At the top of its travel, a lifting arm's lower link must press a striker plate down onto a rubber buffer behind the pivot. Design the piece that carries this striker from the link's pivot boss, which is 70 mm in diameter and 80 mm long. From the pivot axis, the striker's centre lies 86 mm back and its upper face 30 mm below. The striker measures 60 mm along the link and 80 mm across. Allow a buffer force of 17 kN. The head leaves 84 mm of width, and the other link's plates stay at least 70 mm above the axis. One is fitted to each machine, 150 a year, in a dry workshop.

A short lever loaded in one plane is cheapest as plate on edge. This one is laser-cut from 20 mm S235 and stands in the middle of the boss.

It is 60 mm high, so its lower edge lies 30 mm below the axis and meets the striker directly. It ends 116 mm behind the axis, flush with the striker's rear edge, so nearly the whole length of the striker is backed. The front is cut to R35 to fit the boss and be welded to it.

The longest lever, from the buffer's centre to the front corners, is 62 mm. The seat on the boss is 51 mm high, so bending there is at most 17,000 x 62 / (20 x 51² / 6) = 122 MPa, which S235 carries. The rear corners are rounded to R3.

The model, in build123d:

```python
"""Link heel."""

from build123d import *

STOP_AT = 86
BUFFER_D = 60
LINK = 60
LINK_COPE = 20
LINK_BOSS_D = 70
HEEL_L, HEEL_T = STOP_AT + BUFFER_D / 2, 20
CUT = Mode.SUBTRACT

with BuildPart() as heel:  # carries the striker that meets the rear buffer at the top of the lift
    with BuildSketch() as side:
        with Locations((-LINK_COPE - 4, 0)):
            Rectangle(HEEL_L - LINK_COPE - 4, LINK, align=(Align.MAX, Align.CENTER))
        fillet(side.vertices().group_by(Axis.X)[0], 3)
        Circle(LINK_BOSS_D / 2, mode=CUT)
    extrude(amount=HEEL_T / 2, both=True)

result = heel.part
```
